The gripping jaw of a three-jaw lathe chuck must hold 5 to 75 mm bar, and also 70 to 180 mm rings from inside and discs from outside. It may be refitted between jobs.

Sizes in mm from the joint with its slide: x outward, z forward. The slide is 22 wide, from x −41.5 to 37.5. It has a tongue along x, 11.98 wide and 3.5 high, and at x = 0 a tenon 12.68 long, 11.98 wide and 7.5 high, its top edges chamfered 0.5. Its M8 threads at x = ±28 start at z 3.5 and are 11.5 deep. The slide's middle moves from radius 45.3 to 86, and the three jaws stand 120° apart. Nothing may pass z 58 or radius 150.

Grip reaches 19.3 kN a jaw, among chips and coolant. That makes 9,000 a year.

One jaw covers all the work if it can be turned end for end. It is 87 mm long, so the noses close to 3.6 mm and open to 85 mm. Two risers stand at x = −15 and 15. Over the slide's travel they cover about 61 to 142 mm and 121 to 202 mm, for rings one way round and discs the other.

The nose is bevelled to 120° so that three can meet at the centre. The three levels are 22, 33 and 44 mm high.

The tongue groove and cross slot are each 0.5 mm deeper than their mates, so the jaw seats on its flat face. The slot's walls carry the grip on only 3 × 12 mm, at about 540 MPa. Forged 20MnCr5, case hardened to 56 HRC, takes that and the wear on the nose.

Joint, lands, noses and risers are ground afterwards. A trough at each riser's foot gives the wheel room. Counterbores sink both screw heads.

CAD program (FreeCAD, mm):

```python
"""Top jaw."""

import math

import FreeCAD as App
import Part
from FreeCAD import Vector

BREAK = 0.5  # lead-in chamfer of the tongue groove
GRIP_SHUT = 3.6
JAW_L = 87
JAW_W = 22
BEVEL = math.radians(30)
NOSE_W = GRIP_SHUT / math.tan(BEVEL)  # the bevels meet when the chuck is shut
TONGUE_W = 12
TONGUE_H = 3.5
TENON_W = 12.7
TENON_H = 7.5
JOINT_ROOM = 0.5
JAW_H, STEP_H, EDGE = 44, 11, 1
STEPS = ((JAW_H - STEP_H, -15, 40, 0), (JAW_H - 2 * STEP_H, 15, 65, 30.5))  # height, riser's crown and radius, start of the land
LAND_H, LAND_R, TROUGH_W, TROUGH_H, TROUGH_R, TROUGH_GAP = 0.5, 60, 5, 1.3, 2.3, 0.4  # the trough stands clear of the ground riser
RISER_GROOVES, RISER_GROOVE_W, RISER_GROOVE_DEPTH, RISER_BEVEL = (-LAND_H, 5.5), 2.5, 0.8, 2.5
NOSE_VEES, TAIL_VEES, VEE_DEPTH = range(8, 39, 6), (10, 16), 2
JAW_SCREWS, JAW_HOLE_D, JAW_SINK_D = ((-28, 34), (28, 10)), 9, 15  # place of each M8, and the height of its seat


def jaw_end(x):
    """Four corners of a jaw's bevelled end, anticlockwise."""
    side = 1 if x > 0 else -1
    half_tip, half = NOSE_W / 2, JAW_W / 2
    back = x - side * (half - half_tip) * math.tan(BEVEL)
    return [Vector(back, -half, 0), Vector(x, -half_tip, 0), Vector(x, half_tip, 0), Vector(back, half, 0)][::side]


def ring(base, inner, outer, height):
    """Upright ring with its base centred at a point."""
    return Part.makeCylinder(outer, height, base).cut(Part.makeCylinder(inner, height, base))


def diamond(centre, u, v, along):
    """Square bar with its corners at u and v either side of the centre."""
    corners = [centre + u, centre + v, centre - u, centre - v, centre + u]
    return Part.Face(Part.makePolygon(corners)).extrude(along)


outline = jaw_end(JAW_L / 2) + jaw_end(-JAW_L / 2)
plan = Part.Face(Part.makePolygon(outline + outline[:1]))
levels = []
for height, riser in ((JAW_H - 2 * STEP_H, None), (JAW_H - STEP_H, STEPS[1]), (JAW_H, STEPS[0])):  # three levels
    level = plan.extrude(Vector(0, 0, height))
    if riser:
        level = level.common(Part.makeCylinder(riser[2], height, Vector(riser[1] - riser[2], 0, 0))).removeSplitter()
    top = [e for e in level.Edges if e.CenterOfMass.z > height - 0.01]
    levels.append(level.makeChamfer(EDGE, top))
jaw = levels[0].multiFuse(levels[1:]).removeSplitter()

for z, crown, radius, land in STEPS:
    # trough at the riser's foot, and grooves in the riser
    axis_x = crown - radius
    foot = z - TROUGH_H
    trough = ring(Vector(axis_x, 0, foot), radius + TROUGH_GAP, radius + TROUGH_GAP + TROUGH_W, STEP_H / 2)
    trough = trough.makeFillet(TROUGH_R, [e for e in trough.Edges if e.CenterOfMass.z < foot + 0.01])
    jaw = jaw.cut(trough)
    for up in RISER_GROOVES:
        jaw = jaw.cut(ring(Vector(axis_x, 0, z + up), radius - RISER_GROOVE_DEPTH, radius + RISER_GROOVE_DEPTH, RISER_GROOVE_W))
    jaw = jaw.removeSplitter()

    # relief, which leaves a ground land
    relief = Part.makeBox(2 * (land - crown), JAW_W, LAND_H, Vector(crown, -JAW_W / 2, z - LAND_H))
    relief = relief.cut(Part.makeCylinder(LAND_R, LAND_H, Vector(land + LAND_R, 0, z - LAND_H)))
    jaw = jaw.cut(relief).removeSplitter()

    # bevels at the riser's ends
    for y in (-JAW_W / 2, JAW_W / 2):
        jaw = jaw.cut(diamond(Vector(crown, y, z - LAND_H), Vector(RISER_BEVEL, 0, 0), Vector(0, RISER_BEVEL, 0), Vector(0, 0, JAW_H)))
    jaw = jaw.removeSplitter()

# serrations and cross slot
for x, z in [(-JAW_L / 2, z) for z in NOSE_VEES] + [(JAW_L / 2, z) for z in TAIL_VEES]:
    jaw = jaw.cut(diamond(Vector(x, -JAW_W, z), Vector(VEE_DEPTH, 0, 0), Vector(0, 0, VEE_DEPTH), Vector(0, 2 * JAW_W, 0)))
slot_h = TENON_H + JOINT_ROOM
jaw = jaw.cut(Part.makeBox(TENON_W, 2 * JAW_W, 2 * slot_h, Vector(-TENON_W / 2, -JAW_W, -slot_h)))

# groove for the tongue, with a lead-in
groove_h = TONGUE_H + JOINT_ROOM
jaw = jaw.cut(Part.makeBox(JAW_L, TONGUE_W, 2 * groove_h, Vector(-JAW_L / 2, -TONGUE_W / 2, -groove_h)))
for y in (-TONGUE_W / 2, TONGUE_W / 2):
    jaw = jaw.cut(diamond(Vector(-JAW_L / 2, y, 0), Vector(0, BREAK, 0), Vector(0, 0, BREAK), Vector(JAW_L, 0, 0)))

for x, seat in JAW_SCREWS:
    jaw = jaw.cut(Part.makeCylinder(JAW_HOLE_D / 2, JAW_H, Vector(x, 0, 0)))
    jaw = jaw.cut(Part.makeCylinder(JAW_SINK_D / 2, JAW_H - seat, Vector(x, 0, seat)))

result = jaw.removeSplitter()
Part.show(result)
```
